The clear weighing box on a rover overhangs the deck, and at its outer end the floor has to be tied to the end pane, so that the pane helps to carry it. Floor and pane are 4 mm acrylic and flush outside; measured from the floor's lower outer edge, the pane has two holes for M3 screws 14 mm up and 52 mm apart, and corner pieces begin 44 mm up. A 2 kg sample at 3 g puts at most 60 N on the joint, and one piece is needed a year.

Acrylic cracks at small loaded points, so I support the floor along a wide lip and don't screw into its edge. An angle does this: one leg hooks 20 mm under the floor, and the other stands 22 mm up against the pane.

It is 80 mm wide, which leaves 14 mm of material beyond each screw's axis, and 4 mm thick. If the whole 60 N hung on the lip's tip, the corner would see about 60 × 22 = 1.3 Nm. With 213 mm³ that is 6 MPa, far below what PETG takes.

That figure holds only if the layers don't peel. The angle is printed solid and lying on its side, so every layer runs round the corner from one leg into the other. The two 3.4 mm holes match the pane, and the upper outer corners are rounded.

The part in CadQuery (millimetres):

```python
"""Case sill."""

import cadquery as cq

CLEAR = {2: 2.4, 3: 3.4, 4: 4.5, 5: 5.5, 6: 6.6, 8: 8.5}
SIDES = (-1, 1)

CORNER_T = 4
SILL_PITCH = 52
SILL_Z = 14
width = 80
screws_y = [s * SILL_PITCH / 2 for s in SIDES]

part = (
    cq.Workplane("XZ")
    .polyline([(0, 0), (-20, 0), (-20, -CORNER_T), (CORNER_T, -CORNER_T), (CORNER_T, 22), (0, 22)])
    .close()
    .extrude(width / 2, both=True)
    .edges("|X")
    .edges(">Z")
    .fillet(3)
)
screws = (
    cq.Workplane("YZ")
    .pushPoints([(y, SILL_Z) for y in screws_y])
    .circle(CLEAR[3] / 2)
    .extrude(CORNER_T)
)

result = part.cut(screws)
```
